- Carries a robot arm's elbow motor and lets its toothed belt be tensioned.
- Datum: the motor's shaft axis; X points to the driven pulley.
- Motor, 1.1 kg, on the upper side: 25 mm pilot, four M4 threads on a 48 mm circle at 45 degrees.
- Below: four 10 mm spacers with M5 screws, at X ±38, Y ±32.
- The belt pulley's 45.6 mm flange turns 3 mm below the plate.
- The pocket round it has walls at Y ±58, and a round end of 58 mm radius on the side away from the driven pulley.
- Belt pull: 43 N at peak torque, plus pretension.
- One a year.

The loads are small, so a flat 5 mm plate of 6061 will do, cut by laser to 94 × 80 mm. Its corners are rounded to 11 mm to fit the pocket's round end.

The motor's screws come up from the pulley's side. Cap heads are 4 mm high and would strike the flange 3 mm away, so these four holes are countersunk and the heads lie flush.

The M5 holes are slots, 8.5 × 5.5 mm along X, which let the plate slide to tension the belt. They allow 1.75 mm each way, but the corners meet the pocket's wall after 1 mm outward. That 1 mm is the real range for tightening.

The part in build123d (millimetres):

```python
"""Motor plate."""

from functools import cache
from math import cos, radians, sin
from types import SimpleNamespace as Sizes
from build123d import *

LINK = Sizes(x=73, t=47, w=136, tail=195, web=10, wall=10, cover=15, skin=4, port=124, tie=(92, 8), hood=70, hood_end=10, spacer=32, posts=(38, 32),
             boss=(-68, 64, 21), well=80)  # the arm that carries the plate; only posts, the places of the spacers, is used here
LARGE_PLUG = Sizes(piece="Large plug", nose=(22, 8.5, 8), hood=(25, 11.5, 12), socket=10)
ELBOW_MOTOR = Sizes(d=63, length=48, pilot=25, pcd=48, m=4, shaft=10, bore=0, reach=24, brake=(50, 16), encoder=(40, 10), plug=LARGE_PLUG, socket=("stator", 66, 31, -48))
CLEAR = {2: 2.4, 2.5: 2.9, 3: 3.4, 4: 4.5, 5: 5.5, 6: 6.6, 8: 9, 10: 11}
SUNK_HEAD = 2.24
UP = (0, 0, 1)
LOW = (Align.CENTER, Align.CENTER, Align.MIN)
HOLES = []


def outline(*points, on=Plane.XY):
    """A closed outline; a third number rounds that corner."""
    with BuildSketch(on) as sketch:
        Polygon(*[p[:2] for p in points], align=None)
        for x, y, *radius in points:
            if radius and radius[0]:
                fillet(sketch.vertices().sort_by_distance((x, y, 0))[0], radius[0])
    return sketch.sketch


def rectangle(x0, x1, y0, y1, r=0, on=Plane.XY):
    return outline((x0, y0, r), (x1, y0, r), (x1, y1, r), (x0, y1, r), on=on)


def ring(pcd, n, z=0, phase=0):
    return [(pcd / 2 * cos(radians(phase + 360 * k / n)), pcd / 2 * sin(radians(phase + 360 * k / n)), z) for k in range(n)]


def corners(x, y, z=0, at=(0, 0)):
    return [(at[0] + i * x, at[1] + j * y, z) for i in (-1, 1) for j in (-1, 1)]


def boss(points, way, d, length, mode=Mode.ADD):
    with Locations(*[Plane(p, z_dir=way) for p in points]):
        Cylinder(d / 2, length, align=LOW, mode=mode)


def drill(points, way, d, depth, **more):
    """Holes along way. m: threaded; sunk: the diameter of a countersink; reamed: a fit."""
    HOLES.extend(Sizes(**{"at": Vector(p), "way": Vector(way), "d": d, "depth": depth, "m": 0, "sunk": 0, "reamed": False, "thread": 0} | more) for p in points)
    boss(points, way, d, depth, Mode.SUBTRACT)


def countersink(points, way, d, mouth, depth):
    drill(points, way, d, depth, sunk=mouth)
    with Locations(*[Plane(p, z_dir=way) for p in points]):
        Cone(mouth / 2, d / 2, (mouth - d) / 2, align=LOW, mode=Mode.SUBTRACT)


def sink(points, way, m, depth, under=0):
    """Clearance holes with a seat for an ISO 10642 head, which lies flush or so much under."""
    countersink(points, way, CLEAR[m], SUNK_HEAD * m + 2 * under, depth)


def cut(sketch, amount, way=None):
    extrude(sketch, amount, dir=way, mode=Mode.SUBTRACT)


@cache
def make_motor_plate():
    with BuildPart() as part:
        (x, y), m = LINK.posts, ELBOW_MOTOR
        extrude(rectangle(-x - 9, x + 9, -y - 8, y + 8, 11), 5)
        drill([(0, 0, 0)], UP, m.pilot + 0.2, 5)
        sink(ring(m.pcd, 4, 0, 45), UP, m.m, 5)
        with BuildSketch() as slots:  # to tension the belt
            with Locations(*corners(x, y)):
                SlotOverall(CLEAR[5] + 3, CLEAR[5])
        cut(slots.sketch, 5)
    return part.part


result = make_motor_plate()
```
